Where wires leave the turning middle of a robot joint, something must hold them still above the drive board. This part does that.

- It stands on three M2.5 standoffs, 34 from the joint's axis at 0°, 120° and 240°, and 6 above the board.
- On the axis it holds a slit rubber grommet made for a Ø6 hole in a 1.5 panel. The grommet grips a 4.3 bundle that twists up to 175° each way.
- A cable-tie mount shares the screw at 0°. Its 1.56 peg stands 5 nearer the axis and keeps it from turning.
- The plugs on the board below must stay within reach.
- The board must lift off without cutting wires, which already have plugs at both ends. Single wires are under 3 thick.
- 9,000 a year.

The load is only the twist of a few wires, so access decides the shape. At 9,000 a year a flat stamping is the cheapest way to make it, in 5052 sheet of the 1.5 mm that the grommet needs.

A full disc would cover the plugs. Three legs, each 7.5 mm wide, run out to the standoffs and leave the board open between them. Large 15 mm radii join the legs and keep over 3 mm of metal round the Ø6 hole.

The finished plugs can't pass that hole. A slit 3.5 mm wide therefore runs from it to the edge, midway between two legs. Once the grommet is pushed out, the wires leave through the slit one by one and the plate comes away. The legs have Ø2.9 holes for the screws, and the first has a Ø1.6 hole, 29 mm from the axis, for the tie mount's peg.

The model, in OpenSCAD:

```openscad
// Large wire plate.

$fn = 96;

CLEARANCE = 2.9;  // M2.5
POST_ANGLES = [0, 120, 240];
WIRE_PLATE_T = 1.5;
WIRE_PLATE_LEG = 7.5;
WIRE_PLATE_BLEND = 15;
WIRE_PLATE_SLIT = 3.5;
TIE_PEG = [1.6, 5];  // keeps the mount from turning: hole, from the screw

post_r = 34;
grommet = 6;  // hole

module leg() {
    hull() {
        circle(d = WIRE_PLATE_LEG);
        translate([post_r, 0]) circle(d = WIRE_PLATE_LEG);
    }
}

module star() {
    offset(r = -WIRE_PLATE_BLEND) offset(delta = WIRE_PLATE_BLEND)
        for (a = POST_ANGLES) rotate(a) leg();
}

linear_extrude(WIRE_PLATE_T)
difference() {
    star();
    translate([-post_r / 2, -WIRE_PLATE_SLIT / 2]) square([post_r / 2, WIRE_PLATE_SLIT]);
    circle(d = grommet);
    for (a = POST_ANGLES) rotate(a) translate([post_r, 0]) circle(d = CLEARANCE);
    translate([post_r - TIE_PEG[1], 0]) circle(d = TIE_PEG[0]);
}
```
